- Guides a servo's flat three-core lead through the case wall, keeps it from chafing and keeps coarse dust out.
- Lead: three round cores side by side, 3.45 × 1.15 mm overall. It flexes outside the case.
- Opening: 4.8 × 2.5 mm with 0.6 mm corners, in a 1 mm wall. Half of it lies in each of two shells that close on the part.
- Inside: two screw columns leave 6.3 mm between them, and the lead needs to turn up within about 1 mm of the wall.
- Outside: up to 1.5 mm may stand proud.
- Fitted by hand, 300,000 a year, no glue.

The opening closes round the part, so it needs no stretching into place: it slides onto the lead, lies in one half, and the other shell shuts on it. Two flanges keep it there. The outer one is 6.2 × 4 mm and 0.9 mm thick; the inner one is 5.8 × 3.6 mm and only 0.6 mm thick, to pass between the columns and let the lead turn up early.

The neck is 5.0 × 2.7 mm, 0.1 mm larger than the opening on every side. Closing the shells squeezes it onto the lead, which fills gaps and gives some grip. How much pull it holds is to be tested.

That squeeze asks for a soft material, and TPE moulds quickly. The way through matches the lead at 3.45 × 1.15 mm. Its outer mouth is rounded by 0.3 mm, so the lead does not bend over a sharp edge.

The part in CadQuery (millimetres):

```python
"""Lead grommet. Slides onto the lead and sits in the notch by its two flanges; x = 0 is the outside of the case"""

import cadquery as cq

EDGE_R = 0.3
WALL = 1.0
GAP = 0.2
CORE_D = 1.15
NOTCH_W, NOTCH_H, NOTCH_R, SQUEEZE = 4.8, 2.5, 0.6, 0.1  # the shells squeeze the grommet's neck onto the lead
FLANGE_W, FLANGE_H, FLANGE_R, OUTER_FLANGE_T, INNER_FLANGE_T = 6.2, 4, 0.8, 0.9, 0.6

outer_flange = (
    cq.Workplane("YZ")
    .rect(FLANGE_W, FLANGE_H)
    .extrude(-OUTER_FLANGE_T)
    .edges("|X")
    .fillet(FLANGE_R)
    .faces("<X")
    .edges()
    .fillet(EDGE_R)
)
neck = (
    cq.Workplane("YZ")
    .rect(NOTCH_W + 2 * SQUEEZE, NOTCH_H + 2 * SQUEEZE)
    .extrude(WALL)
    .edges("|X")
    .fillet(NOTCH_R + SQUEEZE)
)
inner_flange = (
    cq.Workplane("YZ")
    .workplane(offset=WALL)
    .rect(FLANGE_W - 2 * GAP, FLANGE_H - 2 * GAP)
    .extrude(INNER_FLANGE_T)
    .edges("|X")
    .fillet(FLANGE_R)
)
core = cq.Workplane("YZ").slot2D(3 * CORE_D, CORE_D).extrude(WALL + INNER_FLANGE_T, both=True)

grommet = outer_flange.union(neck).union(inner_flange).cut(core)
grommet = (
    grommet.faces("<X")
    .wires(cq.selectors.LengthNthSelector(0))
    .edges()
    .fillet(EDGE_R)  # the mouth over which the lead flexes
)

result = grommet
```
